- Housing between a small servo motor and a ball screw's end plate; it also has to hold the screw's fixed bearing in that plate.
- Datum: the end plate's outer face, on the screw's axis.
- Bearing: 22 mm outside, standing 2 mm out of the plate. Only its outer ring may be touched.
- Locknut: 14 mm across flats, from 2 to 8.5 mm.
- Coupling: 20 mm across, from 10 to 35 mm; its screw-side clamp is tightened from the side at 14 mm.
- The ball screw ends at 19 mm. The motor's shaft stands 25 mm out of its flange; the shafts mustn't touch.
- Motor: 40 mm square flange, 30 mm spigot 2.5 mm long, four M4 on a 46 circle, screwed through into the end plate.
- Axial force up to 1 kN. Spatter nearby.
- 30 a year.

The shafts set the length. The screw ends at 19, the motor's shaft needs 25, and 1 mm between them puts the motor's flange at 45 mm.

I mill the body from a 44 mm square of 6061. That leaves 7 mm of wall beside the 30 mm bore, and room for the screws in the corners.

At the plate end a recess fits over the bearing, 1.8 mm deep against the 2 mm that stands out. The body therefore stays 0.2 mm off the plate, and the motor's four screws press on the outer ring. An 18 mm hole clears the locknut.

The web behind the ring is only 3 mm thick, so the screws get a low torque, crosswise.

The two seats are bored from opposite ends, and the flexible coupling takes up their offset. A 13 mm window at 14 mm admits the key. Left open, it would let spatter in to the coupling and the bearing, so once the clamp is tight I close it with a silicone plug 14 mm across and 8 mm long, pressed in flush. The 1 mm oversize holds it; squeezed to 13 mm it grows to 9.3 mm long, and the coupling lies 12 mm below the face.

CAD program (CadQuery, mm):

```python
"""Lantern. Its two seats are bored from opposite ends; the coupling's bellows takes up the offset between them."""

import math
import cadquery as cq


def circle(d, count, first=0):
    turns = [math.radians(first + 360 * k / count) for k in range(count)]
    return [(d / 2 * math.cos(a), d / 2 * math.sin(a)) for a in turns]


CLEAR = {3: 3.4, 4: 4.5, 5: 5.5, 6: 6.6, 8: 9, 10: 11, 12: 13.5, 16: 17.5}
LEAD_IN = 0.5
BEARING_PLAY = 0.02
SLIDE_BEARING = (8, 22, 7)
END_BORE = 18
LANTERN_W, LANTERN_L, LANTERN_BORE, LANTERN_WINDOW, LANTERN_SCREWS = 44, 45, 30, 13, circle(46, 4, 45)  # 40 mm servo flange
FIXED_OUT = 2
LANTERN_WEB = 3
COUPLING_X = 10
LANTERN_GAP = 0.2  # the lantern stands clear of the plate, so that its screws clamp the bearing's outer ring

SLIDE_SEAT = SLIDE_BEARING[1] + BEARING_PLAY  # the outer rings slide in by hand, so that no force goes through the balls

body = (
    cq.Workplane("YZ", origin=(LANTERN_GAP, 0, 0))
    .rect(LANTERN_W, LANTERN_W)
    .extrude(LANTERN_L - LANTERN_GAP)
    .edges("|X")
    .fillet(3)
)

bores = (
    cq.Workplane("XY")
    .polyline([
        (LANTERN_GAP, 0),
        (LANTERN_GAP, SLIDE_SEAT / 2 + LEAD_IN),
        (LANTERN_GAP + LEAD_IN, SLIDE_SEAT / 2),
        (FIXED_OUT, SLIDE_SEAT / 2),
        (FIXED_OUT, END_BORE / 2),
        (FIXED_OUT + LANTERN_WEB, END_BORE / 2),
        (FIXED_OUT + LANTERN_WEB, LANTERN_BORE / 2),
        (LANTERN_L - LEAD_IN, LANTERN_BORE / 2),
        (LANTERN_L, LANTERN_BORE / 2 + LEAD_IN),
        (LANTERN_L, 0),
    ])
    .close()
    .revolve(360, (0, 0, 0), (1, 0, 0))
)

screws = cq.Workplane("YZ").pushPoints(LANTERN_SCREWS).circle(CLEAR[4] / 2).extrude(LANTERN_L)

# for the coupling's key; a silicone plug 14 x 8 then keeps spatter out
window = cq.Workplane("XY").center(COUPLING_X + 4, 0).circle(LANTERN_WINDOW / 2).extrude(LANTERN_W / 2)

result = body.cut(bores).cut(screws).cut(window)
```
